- Floor of a seasoning box above a steaming pot; carries about 20 kg. Datum: middle of its front edge, y rearward.
- Space inside the box: 620 x 434 mm.
- Pot mouth below: 420 mm across, centred at y = -38. Everything dispensed must fall into it.
- Four powder dosers with 16 mm outlets, x = ±38 and ±114, y = 55. Each lifts off two 5 mm pins, at (+16, +20) and (-16, +66) from its outlet.
- Six M10 nozzles: x = 0, ±76, ±152 at y = 55, and one at (0, 105).
- A sliding shutter on 5 mm pins at (±76, 24). Its solenoid has M3 threads at (-242, 12) and (-202, 36).
- Supports at x = ±298.5: M5 screws at y = 46, 178, 308; 16 mm grommet holes at y = 400.
- The underside is wiped. 300 a year.

The underside hangs in steam and has to wipe clean, so the solenoid's screws must end flush. An M3 countersunk head is 1.86 mm high, which sets the sheet at 2 mm. Stainless 304 stands the steam and welds to the box.

The outermost nozzles decide whether everything lands in the pot: √(152² + 93²) = 178 mm from its centre, 32 mm inside the mouth. Nozzles and powder outlets alternate every 38 mm along one row, with the water nozzle behind.

The powder outlets get 17 mm holes, a millimetre larger than the dosers' own, so that powder doesn't catch on an edge. The ten pin holes are 5 mm, to hold the pins while they are welded from below and ground flush.

The blank is laser-cut flat, and only the two solenoid holes are then drilled and countersunk.

The part in build123d (millimetres):

```python
"""Box floor. y = 0 lies 400 ahead of its front edge, so y here is the brief's plus 400; z = 0 is the underside"""

from build123d import *

SKIN = 1  # cabinet sheet
BAY = 286
DEPTH = 835
LEG_W = 25
HEAD_Y = 399
HEAD_X, LEG_X = BAY + LEG_W, BAY + LEG_W / 2
BOX_SCREW_Y = (446, 578, 708)
RISER_Y = 800
RISER_D = 16
FLOOR_T = 2
DOSER_PITCH, OUTLET_Y, WATER_Y, OUTLET_D = 76, 455, 505, 16  # all outlets lie over the upright pot
DOSER_X = [(k - 1.5) * DOSER_PITCH for k in range(4)]
NOZZLES = [((k - 2) * DOSER_PITCH, OUTLET_Y) for k in range(5)] + [(0, WATER_Y)]
DOSER_PINS = ((16, 20), (-16, 66))
PIN_D = 5
SHUTTER_Y = 424
SHUTTER_PINS = (-DOSER_PITCH, DOSER_PITCH)
SOLENOID_X = -222
SOLENOID_HOLES = ((-20, -12), (20, 12))
CLEAR = {3: 3.4, 4: 4.5, 5: 5.5, 6: 6.6, 8: 9, 10: 10.5}  # clearance holes
SINK = {3: 6.72, 4: 8.96}  # heads of ISO 10642


def grid(pitch, at=(0, 0)):
    """The two or four holes of a pattern."""
    return sorted({(at[0] + u * pitch[0] / 2, at[1] + v * pitch[1] / 2) for u in (-1, 1) for v in (-1, 1)})


SOLENOID_SCREWS = [(SOLENOID_X + x, SHUTTER_Y + y) for x, y in SOLENOID_HOLES]
LEG_L = DEPTH - HEAD_Y

holes = [(CLEAR[5], [(s * LEG_X, y) for s in (-1, 1) for y in BOX_SCREW_Y]), (RISER_D, grid((2 * LEG_X, 0), (0, RISER_Y))), (CLEAR[10], NOZZLES), (OUTLET_D + 1, [(x, OUTLET_Y) for x in DOSER_X]),
         (PIN_D, [(at + x, OUTLET_Y + y) for at in DOSER_X for x, y in DOSER_PINS] + [(x, SHUTTER_Y) for x in SHUTTER_PINS])]
with BuildPart() as floor:
    with BuildSketch():
        with Locations((0, HEAD_Y + LEG_L / 2)):
            RectangleRounded(2 * (HEAD_X - SKIN), LEG_L - 2 * SKIN, 2)
        for d, places in holes:
            with Locations(*places):
                Circle(d / 2, mode=Mode.SUBTRACT)
    extrude(amount=FLOOR_T)
    with Locations(*[Pos(p) * Rot(180, 0, 0) for p in SOLENOID_SCREWS]):  # flush below, where the steam rises
        CounterSinkHole(CLEAR[3] / 2, SINK[3] / 2, FLOOR_T, 90)

result = floor.part
```
